We need a seal between the hull of an outdoor drone and each of its four arm hinges; 240 a year.

The hinge block has a flat back face, 34 mm wide and 42 mm high, between two plates. Two nylon wall ends press toward this face, one along each vertical edge. Each covers the outer 6 mm and stops 1.0 mm away from the metal. They are printed parts, so expect that gap to vary a little.

The arm's leads pass through the face on its vertical centre line, 18.5 mm above the lower edge. The hole's mouth is 15.6 mm across. After the seal is in place, a rubber plug of 15.4 mm is pushed into that hole from the hull side. The seal has to stay put while the block is slid against the walls.

Printed walls vary, so the seal must be soft. Closed-cell foam of 1.5 mm is squeezed by a third in the 1.0 mm gap; it still touches if the gap opens a little, and it doesn't soak up water.

One sheet of 34 × 42 mm covers the whole face. Two narrow strips would seal the same edges, but they are two pieces to place straight. The hole is 16 mm across, so the 15.4 mm plug passes without dragging the foam. Between hole and wall ends 3 mm of foam remains, so the hole never reaches the squeezed strips.

The foam is self-adhesive and is stuck to the block first, which keeps it in place while the block slides in. It is laser-cut from sheet: the outline is flat, and 240 a year need no punch.

CAD program (CadQuery, mm):

```python
"""Fork gasket. Its origin lies on the way of the leads."""

import cadquery as cq

FLOOR_Z, FRAME_GAP = 305, 42
ROOF_Z = FLOOR_Z + FRAME_GAP
GASKET_T = 1.5
HINGE_AT = (118.5, 93, 322)
FORK_W = 34
FORK_LOW, FORK_HIGH = FLOOR_Z - HINGE_AT[2], ROOF_Z - HINGE_AT[2]
WIRE_BORE = 14
WIRE_W = 1.5

gasket = (
    cq.Workplane("XY")
    .moveTo(0, (FORK_LOW + FORK_HIGH) / 2 - WIRE_W)
    .rect(FORK_W, FRAME_GAP)
    .moveTo(0, 0)
    .circle(WIRE_BORE / 2 + 1)
    .extrude(GASKET_T)
)

result = gasket
```
